This is the soft part of a robot gripper's finger. It fills the space between two metal plates and touches the object first. Measure from the finger's pivot, y along the finger, x away from the opposite finger.

- The plates are 18 mm apart and end at y = 62. Their gripping edges lie at x = -10, hollowed to x = -5 at y = 34.
- Two posts, 6 mm across, join the plates at (1.5, 26.5) and (-4, 52).
- The opposite finger is a mirror image about x = -12.7. Shut fingers should just meet.
- As the finger swings through 90°, a servo's corner passes 16.9 mm from the pivot.
- Hold blocks and round objects up to 30 mm and 100 g, with about 2.7 N a finger.
- It wears, so students must be able to change it with a screwdriver.
- 800 a year, two per gripper.

With only 2.7 N a finger, the grip depends on friction and contact area, which soft foam gives. The pad is cut from an 18 mm slab, so the slab's thickness fills the gap and only the outline and two holes need cutting.

Its front stands at x = -12.65, which leaves 0.1 mm between shut pads and puts 2.65 mm of foam ahead of the plates' edges. A shallow hollow, 2 mm deep from y = 18 to 50, steadies round objects without losing contact on flat ones. At the outer post, the nearer to the front, there is still 5.6 mm of foam before the metal.

The inner end is cut to a 19.5 mm radius about the pivot, so it swings past the servo's corner with 2.6 mm to spare. The 6 mm post holes locate the pad without glue; with one plate off, it slides off the posts.

CAD program (CadQuery, mm):

```python
"""Grip pad."""

import cadquery as cq

FINGER_L = 62
FINGER_ROOT_R = 12.5
FINGER_CLEAR_R = 19.5
FINGER_BACK, FINGER_TIP_X = (8, 38), -3
JAW_FROM = 18
JAW_TO = 50
FINGER_POSTS, FINGER_POST_L = ((1.5, 26.5), (-4, 52)), 18
FINGER_POST_D = 6
PAD_X, PAD_HOLLOW, PAD_NICK = -12.65, 2, 0.6


def jaw_edge(x, hollow):
    """The gripping side of a finger, from root to tip: a hollow for round things, then straight."""
    return (
        cq.Workplane("XY")
        .moveTo(x, JAW_FROM)
        .threePointArc((x + hollow, (JAW_FROM + JAW_TO) / 2), (x, JAW_TO))
        .lineTo(x, FINGER_L)
    )


pad = (
    jaw_edge(PAD_X, PAD_HOLLOW)
    .lineTo(FINGER_TIP_X, FINGER_L)
    .threePointArc(FINGER_BACK, (FINGER_ROOT_R, 0))
    .lineTo(PAD_X, 0)
    .close()
    .extrude(FINGER_POST_L)
    .pushPoints([(0, 0)])
    .circle(FINGER_CLEAR_R)
    .cutBlind(FINGER_POST_L)
    .pushPoints([FINGER_BACK])
    .polygon(4, 2 * PAD_NICK)
    .cutBlind(FINGER_POST_L)
    .pushPoints(FINGER_POSTS)
    .circle(FINGER_POST_D / 2)
    .cutBlind(FINGER_POST_L)
)

result = pad
```
